- Stiffens the latch side of a folded chamber door, inside, and takes the catch's pull.
- Datum: door's centre for x and z (x toward the hinges), door's chamber-side face for y.
- Door: 1.2 mm stainless sheet. Inner faces at x = -172.8 and z = ±172.8; front skin's inner face at y = 23.8; return lips reach y = 1.2. The top and bottom lips are welded on after this part is in.
- Catch: two M4 screws through the side at y = 13, z = ±7. The latch is rated 750 N and pulls the catch toward the chamber, on a line 10 mm outside the door's side.
- It also gives a seat, at y = 12.5 on the same side, for a switch magnet near z = -88, held on two M3 weld studs at y = 16.5, z = -80 and -96, and for a small bracket near z = -152, welded on.
- The window's glass, rails and stops fill the middle, out to x = -147 and z = ±157.
- Indoors, opened many times a day.
- 150 a year.

A pull of up to 750 N across two screws, 10 mm outside the door's side, would twist and bow its 1.2 mm sheet, so the force has to reach the door's corners. This part is a U of 2 mm 304, laser-cut and folded twice, that spot-welds to the door's sheet.

The web runs along the latch side and measures 345 ± 0.3 mm over its legs, 0.6 mm less than the door's inner height. The full 345.6 mm would leave nothing for the folds' tolerance, about 0.3 mm on this part and as much on the door, so some would not go in. The spot welds draw the legs to the walls. Its two legs, each 90 mm long, lie on the top and bottom walls and tie them to the side. They pass 13.5 mm outside the window's rails.

At 19 mm wide, from y = 3 to 22, the strip fits between the return lips and the front skin. The folds' 4 mm outer radius stays clear of the door's own tighter corners.

Two 5.4 mm holes take M4 clinch nuts for the catch. The rest of the web is left plain, as a flat seat for the magnet and the bracket.

CAD program (build123d, mm):

```python
"""Catch doubler. Here y counts from the cabinet's rear: the door's chamber-side face lies at y = 383."""

import math
from build123d import *

SHEET = 1.2  # brushed 304; every sheet is bent at an inside radius of its thickness
CLINCH = {3: (4.2, 6.3, 1.5), 4: (5.4, 7.9, 2)}  # shank, body, height; what is clinched into 304 is of the hardened kind
DOOR_W = 348
DOOR_LEAF_Y = 395.5
DOUBLER_W, DOUBLER_T, DOUBLER_LEG = 19, 2, 90  # inside each side of the door and round its corners
DOUBLER_PLAY = 0.3  # between each leg and its wall, for the folds' tolerance; the spot welds close it
CATCH_Y = 386.5
CATCH_HOLES = [(9.5, -7), (9.5, 7)]
CATCH_SCREWS = [(CATCH_Y + y, z) for y, z in CATCH_HOLES]
PX = (1, 0, 0)
PY = (0, 1, 0)
PZ = (0, 0, 1)
CUT = Mode.SUBTRACT
ORIGIN = [(0, 0)]


def circles(d, spots=ORIGIN):
    with BuildSketch(mode=Mode.PRIVATE) as sketch:
        with Locations(*spots):
            Circle(d / 2)
    return sketch.sketch


def outline(*corners):
    """A polygon; a third number rounds that corner."""
    points = [c[:2] for c in corners]
    if sum(a[0] * b[1] - a[1] * b[0] for a, b in zip(points, points[1:] + points[:1])) < 0:
        points.reverse()
    with BuildSketch(mode=Mode.PRIVATE) as sketch:
        Polygon(*points, align=None)
        for u, v, radius in (c for c in corners if len(c) == 3):
            fillet(sketch.vertices().sort_by_distance((u, v, 0))[0], radius)
    return sketch.sketch


def folded(*path, t=SHEET, r=None):
    """Section of bent sheet. The path runs along the face that is outside at the first bend."""
    r = r or t
    points = [Vector(p) for p in path]
    ways = [(b - a).normalized() for a, b in zip(points, points[1:])]
    side = math.copysign(1, ways[0].cross(ways[1]).Z)
    normals = [Vector(-w.Y, w.X) * side for w in ways]
    near, far = [path[0]], [tuple(points[0] + normals[0] * t)[:2]]
    for k in range(1, len(points) - 1):
        outside = ways[k - 1].cross(ways[k]).Z * side > 0
        across = points[k] + (normals[k - 1] + normals[k]) * (t / (1 + normals[k - 1].dot(normals[k])))
        near.append((*path[k], r + t * outside))
        far.append((across.X, across.Y, r + t * (not outside)))
    return outline(*near, path[-1], tuple(points[-1] + normals[-1] * t)[:2], *far[::-1])


def prism(axis, a, b, sketch, mode=Mode.ADD):
    """Extrudes a sketch from a to b along an axis. It is drawn in y, z for X, in x, z for Y and in x, y for Z."""
    plane, way = {"X": (Plane.YZ.offset(min(a, b)), PX), "Y": (Plane.XZ.offset(-min(a, b)), PY), "Z": (Plane.XY.offset(min(a, b)), PZ)}[axis]
    extrude(plane * sketch, abs(b - a), dir=way, mode=mode)


def holes(axis, a, b, d, spots=ORIGIN):
    prism(axis, a, b, circles(d, spots), CUT)


side = -1
nuts = {4: CATCH_SCREWS}

inside = DOOR_W / 2 - SHEET
x, tip = side * inside, side * (inside - DOUBLER_LEG)
high = inside - DOUBLER_PLAY
with BuildPart() as doubler:
    prism("Y", DOOR_LEAF_Y - DOUBLER_W / 2, DOOR_LEAF_Y + DOUBLER_W / 2, folded((tip, -high), (x, -high), (x, high), (tip, high), t=DOUBLER_T))
    for d, spots in nuts.items():
        holes("X", x, x - side * DOUBLER_T, CLINCH[d][0], spots)

result = doubler.part
```
